Design the large belt wheel on an upright intermediate shaft. Below it on the same shaft sits a small flanged pulley; take that pulley's top face as datum.

The shaft is 8 mm with a flat 0.5 deep and ends 19 mm above the datum. The belt is HTD 3M, 9 mm wide, with its lower edge 2.5 mm above the datum. An 18-tooth pulley, flanged on both sides, drives it, and we need 60:18. Torque on your wheel is up to 0.9 N·m, at about 390 rpm.

Four M4 screws fasten the shaft's housing underneath, at ±10 and ±19 mm from the axis. They are loosened to tension another belt, with your wheel in place, using a 3 mm key.

Dry, enclosed space; 600 a year.

With 60 teeth the wheel is 56.5 mm across. It is turned and reamed from 6061 bar, then grooved and drilled on a mill and anodised. The belt pulls with only 0.9 / 0.0286 = 31 N, so aluminium teeth will do.

The shaft is upright, so the belt tends to sink. One flange under the teeth, 1 mm thick and 1.5 proud, carries it; the driving pulley's flanges keep it from rising. The teeth are 10 mm wide for the 9 mm belt. A 14 mm boss below holds the flange 1 mm off the pulley underneath.

Six 9 mm holes on a 42 mm circle let the key through to the housing's screws, as the wheel is turned to each. They leave 1.5 mm to the tooth grooves.

A 20 mm hub, 7 high, stands above the belt, where its M3 set screw can be reached.

The model, in CadQuery:

```python
"""Idler wheel. z = 0 is the lower edge of its teeth, 2 mm above the top face of the small pulley underneath."""

import math
import cadquery as cq

Z_LOW_BELT, Z_HIGH_BELT = 384, 397  # lower edges of the pulleys' teeth
LEAD_IN = 0.5

IDLER_BEARING = (8, 22, 7)
RIM_H, RIM_T = 1.5, 1  # the flanges that keep the belts on the large pulleys
BELT_PITCH = 3
PITCH_LINE = 0.38
GROOVE_W = 2
GROOVE_DEPTH = 1.25
PULLEY_W = 10
BIG_TEETH = 60


def pulley_d(teeth):
    return teeth * BELT_PITCH / math.pi - 2 * PITCH_LINE


IDLER_KEY_D = 9  # a key passes the wheel to the screws that tension the belt
IDLER_HUB_D = 20
IDLER_HUB_L = 7


def belt_grooves(teeth, low):
    # The small radius that HTD 3M has at the teeth's corners is left to deburring
    return (
        cq.Workplane("XY", origin=(0, 0, low))
        .polarArray(pulley_d(teeth) / 2 - GROOVE_DEPTH + GROOVE_W, 0, 360, teeth)
        .slot2D(2 * GROOVE_W, GROOVE_W)
        .extrude(PULLEY_W)
    )


BIG_R = pulley_d(BIG_TEETH) / 2


def flanged_rim(radius):
    """A pulley's outside, with the flange that the belt lies on."""
    return [(radius + RIM_H, -RIM_T), (radius + RIM_H, 0), (radius, 0), (radius, PULLEY_W)]


IDLER_STEP = Z_HIGH_BELT - Z_LOW_BELT - PULLEY_W - 1
IDLER_WHEEL_PROFILE = [
    (IDLER_BEARING[0] / 2, -IDLER_STEP),
    (7, -IDLER_STEP),
    (7, -RIM_T),
    *flanged_rim(BIG_R),
    (IDLER_HUB_D / 2, PULLEY_W),
    (IDLER_HUB_D / 2, PULLEY_W + IDLER_HUB_L),
    (IDLER_BEARING[0] / 2, PULLEY_W + IDLER_HUB_L),
]

wheel = (
    cq.Workplane("XZ")
    .polyline(IDLER_WHEEL_PROFILE)
    .close()
    .revolve(360, (0, 0, 0), (0, 1, 0))
)
wheel = wheel.faces("<Z").edges(cq.selectors.RadiusNthSelector(0)).chamfer(LEAD_IN)
wheel = wheel.faces(">Z").edges(cq.selectors.RadiusNthSelector(0)).chamfer(0.3)
wheel = wheel.faces(">Z").edges(cq.selectors.RadiusNthSelector(-1)).chamfer(LEAD_IN)

key_holes = (
    cq.Workplane("XY", origin=(0, 0, PULLEY_W))
    .polarArray(42 / 2, 30, 360, 6)
    .circle(IDLER_KEY_D / 2)
    .extrude(-(PULLEY_W + RIM_T))
)
screw_hole = (
    cq.Workplane("YZ", origin=(0, 0, PULLEY_W + IDLER_HUB_L / 2))
    .circle(3 / 2)
    .extrude(IDLER_HUB_D / 2)
)

result = wheel.cut(belt_grooves(BIG_TEETH, 0)).cut(key_holes).cut(screw_hole)
```
